- Purpose: takes the torque of a small gearmotor to the first wheel of a prosthetic hand's drive.
- All distances run along the shaft from the gearhead's mounting face.
- Gearhead shaft: 3 mm, with a flat leaving 2.5 mm from 5 mm to its end at 10 mm. An 8 mm boss stands out 2 mm. The shaft may carry torque only.
- Inner bearing, 5 x 9 x 2.5 mm, from 2.44 to 4.94 mm; static rating 170 N.
- Outer bearing, 4 x 9 x 2.5 mm, from 11.7 to 14.2 mm; static rating 225 N.
- Wheel: 56 teeth, module 0.5, 20 degrees, profile shift -0.3, 17.5 mm away, teeth from 7.3 to 11.3 mm.
- Torque: up to 0.98 N m, when a slip clutch behind the wheel lets go.
- Greased, indoors. 40 a year.

The centre distance leaves room for 14 teeth. A plain 14-tooth pinion would be undercut, so it gets a profile shift of +0.3, which also matches the wheel. The teeth are 4.4 mm wide and overlap the wheel by 0.2 mm at each end.

0.98 N m at a 3.5 mm pitch radius is 280 N, or about 300 N along the line of pressure. The two bearings share that as roughly 120 and 180 N, within their ratings, and the gearhead's shaft stays free of side load.

The piece is turned from 16MnCr5, hobbed and case-hardened. Both journals are ground last, because hardening moves them.

Measured from the pinion's inner end, the shaft's blind bore with one flat is 7.7 mm deep, punch-broached before hardening. A narrower hole beyond it, to 8.8 mm, takes the chips. It ends before the 4 mm journal starts at 9.26 mm, so the journal stays solid. Under the tooth roots 1.5 mm of steel remains round the bore. The shaft is bonded in once both bearings are seated.

The model, in CadQuery:

```python
"""Motor pinion. Runs in two ball bearings of its own, which take up to 300 N on its teeth: 120 of a static 170 in the inner one, 180 of 225 in the outer.
The gearhead's shaft is bonded in its flatted bore once both are seated, and so carries torque only.
Z runs away from the gearhead, from the pinion's inner end, which lies 2.44 from the gearhead's mounting face."""

import math
import cadquery as cq

PLATE = 3.04
RADIAL_Y = -19.5
FIRST = {"module": 0.5, "pinion": 14, "wheel": 56, "shift": 0.3, "backlash": 0.04, "angle": 33}
PINION_BEARING, BRACKET_BEARING = (5, 9, 2.5), (4, 9, 2.5)  # MR95 and 618/4
BEARING_PRESS = 0.005
GEAR_Y = -26.3
GEAR_WIDTH = 4
GEAR_WEB = 2.6
MOTOR_SHAFT_D = 3
MOTOR_SHAFT_FLAT = 2.5
PINION_OVER, PINION_SHOULDER, PINION_SHOULDER_D, PINION_MOUTH, PINION_DEPTHS = 0.2, 0.2, (5.8, 5), (3.1, 3), (7.7, 8.8)  # mouth: diameter, depth; depths of the flat and of its chip room
LEAD_IN = 0.3
EASY = 0.02


def polar(r, angle):
    return r * math.cos(math.radians(angle)), r * math.sin(math.radians(angle))


def tip_radius(stage, gear):
    return stage["module"] * (stage[gear] / 2 + 1 + stage["shift"] * (1 if gear == "pinion" else -1))


RADIAL_OUT = RADIAL_Y - PLATE
PINION_BORE = (MOTOR_SHAFT_D + 0.05, MOTOR_SHAFT_FLAT + 0.05)
PINION_Y = RADIAL_OUT + PINION_BEARING[2]
PINION_TEETH = (PINION_Y - GEAR_Y + GEAR_WEB - GEAR_WIDTH - PINION_OVER, PINION_Y - GEAR_Y + GEAR_WEB + PINION_OVER)  # from the pinion's inner end


def gear_outline(plane, stage, gear):
    """Involute teeth of 20 degrees, one of them on +X."""
    m, teeth, shift, pressure = stage["module"], stage[gear], stage["shift"] * (1 if gear == "pinion" else -1), math.radians(20)
    base, tip = m * teeth / 2 * math.cos(pressure), tip_radius(stage, gear)
    root, involute = tip - 2.25 * m, lambda a: math.tan(a) - a
    half = (math.pi / 2 + 2 * shift * math.tan(pressure) - stage["backlash"] / m) / teeth + involute(pressure)
    radii = [max(base, root) + (tip - max(base, root)) * (k / 5) ** 1.5 for k in range(6)]
    flank = [(r, math.degrees(half - involute(math.acos(min(base / r, 1))))) for r in radii]
    pitch, foot = 360 / teeth, flank[0][1]
    outline = plane.moveTo(*polar(root, -foot))
    for a in (k * pitch for k in range(teeth)):
        if base > root:
            outline = outline.lineTo(*polar(base, a - foot))
        outline = (
            outline.spline([polar(r, a - h) for r, h in flank])
            .threePointArc(polar(tip, a), polar(tip, a + flank[-1][1]))
            .spline([polar(r, a + h) for r, h in reversed(flank)])
        )
        if base > root:
            outline = outline.lineTo(*polar(root, a + foot))
        outline = outline.threePointArc(polar(root, a + pitch / 2), polar(root, a + pitch - foot))
    return outline.close()


def flatted(d, across):
    """The section of a round hole with one flat, on +Y."""
    y = across - d / 2
    x = math.sqrt((d / 2) ** 2 - y**2)
    return cq.Workplane("XY").moveTo(-x, y).threePointArc((0, -d / 2), (x, y)).close()


def pinion_profile():
    """The section (r, z) that the pinion is revolved from, without its teeth."""
    (start, stop), (inner, outer) = PINION_TEETH, (d / 2 for d in PINION_SHOULDER_D)
    near, far, seat, shoulder = (PINION_BEARING[0] + BEARING_PRESS) / 2, (BRACKET_BEARING[0] - EASY) / 2, PINION_BEARING[2], stop + PINION_SHOULDER
    end = shoulder + BRACKET_BEARING[2]
    return [(0, 0), (near - LEAD_IN, 0), (near, LEAD_IN), (near, seat), (inner, seat), (inner, start),
            (outer, start), (outer, shoulder), (far, shoulder), (far, end - LEAD_IN), (far - LEAD_IN, end), (0, end)]


CHIP_ROOM = ((0, (PINION_BORE[1] - PINION_BORE[0]) / 2), PINION_BORE[1] - 0.05)

teeth = gear_outline(cq.Workplane("XY", origin=(0, 0, PINION_TEETH[0])), FIRST, "pinion").extrude(PINION_TEETH[1] - PINION_TEETH[0])
mouth = cq.Workplane("XY").circle(PINION_MOUTH[0] / 2).extrude(PINION_MOUTH[1])
bore = flatted(*PINION_BORE).extrude(PINION_DEPTHS[0])
chip_room = cq.Workplane("XY").center(*CHIP_ROOM[0]).circle(CHIP_ROOM[1] / 2).extrude(PINION_DEPTHS[1])

result = (
    cq.Workplane("XZ")
    .polyline(pinion_profile())
    .close()
    .revolve(360, (0, 0, 0), (0, 1, 0))
    .union(teeth)
    .cut(mouth)
    .cut(bore)
    .cut(chip_room)
)
```
